- Closes one side of a toy robot's gear case and carries that side's wheel shaft. One shape serves both sides, turned half round. 200,000 a year.
- Datum: axle line at the robot's mid-plane, mm. The case's open face is 12.6 out. Seen from the side it is a half circle of radius 8.9 under the axle, then 17.8 wide up to 26.8 above; from there it widens at 45 degrees to 25, and it ends 41.6 above.
- Shaft 2.5 across; hub starts 22 out. The tyre, 27 out, takes 25 N upward. The shaft's inner end is held 1.4 out.
- Gear pins of 1.5 at 9, 18 and 27 above the axle.
- Outer ends of the gears, from the axle up: 5.4, 7.7, 10 and 12.3 out. Each overlaps the next; wheels are 14.6 across.
- The far motor ends 7.4 out, 33.9 above the axle, and 5.8 behind it for the left cover or 5.8 ahead for the right.
- Case screws, 2 mm: 9 ahead and behind, 3.3 below; and 41.2 above.
- Floor post: 18 out, 5.8 behind, top 0.6 below the axle. The floor plate's side wall, 20.6 to 21.8 out, has a slot 5.4 wide for the shaft's bearing, open upward.
- A switch board 11.2 ahead, 25 above, needs backing against 20 N.

The wheel load decides this part. With 25 N at the tyre the bearing carries 25 × 25.6/19 = 34 N. I put the bearing at the end of a tube, as near the hub as it can go: 2.8 mm long, ending 21.8 mm out. At the plate the tube is about 5.2 mm across with a 2.8 mm bore, and bends at 34 × 6.6/12.4 = 18 MPa. ABS takes that, and two gussets brace it. The running surface is ABS too, so it needs grease, of a kind made for ABS: many oils and greases crack it under stress.

The plate is 1.2 mm thick. Bosses reach in to each gear with 0.15 mm of end play. They are half round, because on the lower three a full boss would touch the wheel of the gear above. Another boss keeps the far motor in.

A foot at axle height has two open screw slots, 5.8 mm either side, so the same cover works turned round. For the same reason the lug that backs the switch board is a bar with two ends; the one in front stops 0.1 mm short of the board.

CAD program (CadQuery, mm):

```python
"""Gear cover of the left side, in its place. X points forward, Y out to the left, Z up; the origin is on the floor, 19 mm below the axle."""

from math import cos, radians, sin, tan
import cadquery as cq

THIN = 1.2
SEAM = 0.1
DRAFT = 0.6
SIDES = (1, -1)  # either way along X
CLEAR_D = 2.2
BOSS_D = 4.2
TYRE_R = 19
AXLE_Z = TYRE_R
KEY_Z = 44.1
BELLY_W = 21.8
MODULE = 0.5
PINION_Z = 8
WHEEL_Z = 28
CENTRES = MODULE * (PINION_Z + WHEEL_Z) / 2
GEAR_W, PINION_W, OUTPUT_W, GEAR_GAP, END_PLAY = 2, 3.3, 3, 0.3, 0.15
OUTPUT_Y = 2.4
GEAR_Y = [OUTPUT_Y + k * (GEAR_W + GEAR_GAP) for k in range(3)]  # the inner end of each compound gear, from the axle up
GEAR_Z = [AXLE_Z + k * CENTRES for k in (1, 2, 3)]
MOTOR_LEAN = 40
MOTOR_X, MOTOR_Z = CENTRES * sin(radians(MOTOR_LEAN)), GEAR_Z[2] + CENTRES * cos(radians(MOTOR_LEAN))
MOTOR_D = 12
MOTOR_FLATS = 10
MOTOR_L = 15
MOTOR_Y = 8.4
PIN_D = 1.5
SHAFT_D = 2.5
PLAY = 0.15
CASE_X, CASE_Y, BEARING_D, BEARING_L = 8.9, 12.6, 5.1, 2.8
CASE_SCREWS = [(9, AXLE_Z - 3.3), (-9, AXLE_Z - 3.3), (0, MOTOR_Z + 7.3)]
FOOT_W, FOOT_Y, FOOT_SCREW = 17, 20.2, (-5.8, 18)  # the cover's foot, which is screwed to the floor plate
SWITCH_X = 11.2


def across_y(y):
    """The plane at y, whose sketch coordinates are X and Z. Its normal points to -Y."""
    return cq.Workplane("XZ", origin=(0, y, 0))


def peg(root, tip, at, d, draft=DRAFT):
    """A round boss or core pin along Y, d across at its tip, with draft toward its root."""
    length = abs(tip - root)
    start, toward = cq.Vector(at[0], root, at[1]), cq.Vector(0, 1 if tip > root else -1, 0)
    return cq.Workplane(obj=cq.Solid.makeCone(d / 2 + length * tan(radians(draft)), d / 2, length, start, toward))


def rib(root, tip, at, w, h, draft=DRAFT):
    """A rib or pocket along Y, w by h at its tip, with draft toward its root."""
    grow = abs(tip - root) * tan(radians(draft))
    return (
        across_y(root)
        .center(*at)
        .rect(w + 2 * grow, h + 2 * grow)
        .workplane(offset=root - tip)
        .rect(w, h)
        .loft(ruled=True)
    )


def notch(start, end, at, width):
    """A slot with a round end at a point, open toward +Y."""
    x, y = at
    r = width / 2
    return (
        cq.Workplane("XY", origin=(0, 0, start))
        .moveTo(x - r, y)
        .threePointArc((x, y - r), (x + r, y))
        .lineTo(x + r + 0.6, y + 50)
        .lineTo(x - r - 0.6, y + 50)
        .close()
        .extrude(end - start)
    )


def case_plate(y, thickness):
    """The gear case seen from the side: a slim tower that widens round the two motors."""
    x, wide, top = CASE_X, MOTOR_X + MOTOR_FLATS / 2 + THIN + 0.5, MOTOR_Z + MOTOR_D / 2 + THIN + 0.5
    waist = GEAR_Z[2] - 0.2
    shoulder = waist + wide - x
    return (
        across_y(y)
        .moveTo(-x, AXLE_Z)
        .threePointArc((0, AXLE_Z - x), (x, AXLE_Z))
        .lineTo(x, waist)
        .lineTo(wide, shoulder)
        .lineTo(wide, top)
        .lineTo(-wide, top)
        .lineTo(-wide, shoulder)
        .lineTo(-x, waist)
        .close()
        .extrude(-thickness)
        .edges("|Y")
        .edges(cq.selectors.BoxSelector((-20, y - 1, waist - 1), (20, y + thickness + 1, shoulder + 1)))
        .fillet(2)
        .edges("|Y")
        .edges(">Z")
        .fillet(4.5)
    )


out, axle = CASE_Y + THIN, (0, AXLE_Z)
cover = case_plate(CASE_Y, THIN)
cover = cover.union(across_y(CASE_Y).pushPoints(CASE_SCREWS).circle((BOSS_D + 0.2) / 2).extrude(-THIN))
cover = cover.union(
    across_y(CASE_Y).center(0, KEY_Z + 2).rect(2 * (SWITCH_X - SEAM), 7).extrude(-THIN).edges("|Y").fillet(0.6)
)  # its front end backs the switch board

# Each gear runs against a half boss, whose other half would stand in the next gear's way
for tip, z, d in [
    (OUTPUT_Y + OUTPUT_W + END_PLAY, AXLE_Z, BEARING_D - 0.15),
    *[(y + PINION_W + GEAR_W + END_PLAY, z, 3.7) for y, z in zip(GEAR_Y, GEAR_Z)],
]:
    cover = cover.union(peg(out, tip, (0, z), d).cut(rib(tip, out, (0, z + 2.8), 6, 6)))
cover = cover.union(peg(out, MOTOR_L - MOTOR_Y + 0.8, (-MOTOR_X, MOTOR_Z), 2.6))  # holds the other side's motor in
cover = cover.union(peg(out, BELLY_W, axle, BEARING_D - 0.1))
cover = cover.union(peg(out, GEAR_Y[0] + PINION_W + GEAR_W + 0.4, axle, BEARING_D))

gusset = [(out, AXLE_Z - 7.5), (BELLY_W - 2.2, AXLE_Z - 1), (BELLY_W - 2.2, AXLE_Z + 1), (out, AXLE_Z + 2.4)]  # brace the axle's bearing
for s in SIDES:
    cover = cover.union(cq.Workplane("YZ", origin=(s * 1.1, 0, 0)).polyline(gusset).close().extrude(s * 1.0))

foot = rib(out, FOOT_Y, axle, FOOT_W, THIN - 0.1, draft=0.5)
for s in SIDES:
    foot = foot.cut(notch(AXLE_Z - THIN, AXLE_Z + THIN, (s * FOOT_SCREW[0], FOOT_SCREW[1]), CLEAR_D))
cover = cover.union(foot)

holes = [((0, z), PIN_D + 0.04) for z in GEAR_Z] + [(axle, SHAFT_D + PLAY)] + [(at, CLEAR_D) for at in CASE_SCREWS]
for at, d in holes:
    cover = cover.cut(across_y(0).center(*at).circle(d / 2).extrude(-30))
cover = cover.cut(peg(0, BELLY_W - BEARING_L, axle, SHAFT_D + PLAY + 0.05, 0.55))
for z in GEAR_Z:
    cover = cover.cut(peg(0, CASE_Y, (0, z), PIN_D + 0.1))

result = cover
```
